An emergency stop button stands on the side deck of a mining crawler, where someone on the ground can hit it. This part lifts the button off the deck.

It needs to:
- stand on a foot plate 160 by 80 and 9.5 thick, which is bolted to the deck;
- carry a 60 by 60 pad, 19 thick, into which the button is screwed;
- put the pad's top face 175 to 185 above the deck;
- take a knock of 1 kN sideways at the button's head, 48 above the pad;
- be welded to both neighbours, and survive water, mud and falling coal.

The cable reaches the button from outside. One per machine, 30 a year.

A length of square tube is enough here: two saw cuts and no machining. At 150 mm long, with the foot and pad added, it puts the button's seat 178.6 mm above the deck.

The section is 50.8 mm square S355. It sits inside the 60 mm pad with 4.6 mm to spare on each side, which leaves a ledge for the weld all round.

The 1 kN knock acts 217 mm above the foot and makes 217 N m, which is under 20 MPa in this tube. The 7.9 mm wall is therefore far more than bending needs; it gives a solid edge to weld to and doesn't dent when a stone hits it. The tube is painted together with its foot and pad.

CAD program (build123d, mm):

```python
"""Stop post. It stands on z = 0, the top of its foot plate, 9.5 above the deck."""

from build123d import *

T8 = 7.94
TUBE = 50.8


def rect(u0, u1, v0, v1, radius=0, mode=Mode.ADD):
    with Locations(((u0 + u1) / 2, (v0 + v1) / 2)):
        if radius:
            RectangleRounded(abs(u1 - u0), abs(v1 - v0), radius, mode=mode)
        else:
            Rectangle(abs(u1 - u0), abs(v1 - v0), mode=mode)


def window(u0, u1, v0, v1, radius=0):
    rect(u0, u1, v0, v1, radius, Mode.SUBTRACT)


def box_section(w, h, wall, radius):
    rect(-w / 2, w / 2, -h / 2, h / 2, radius)
    window(wall - w / 2, w / 2 - wall, wall - h / 2, h / 2 - wall, max(radius - wall, 0))


with BuildPart() as part:
    with BuildSketch():
        box_section(TUBE, TUBE, T8, 12)
    extrude(amount=150)

result = part.part
```
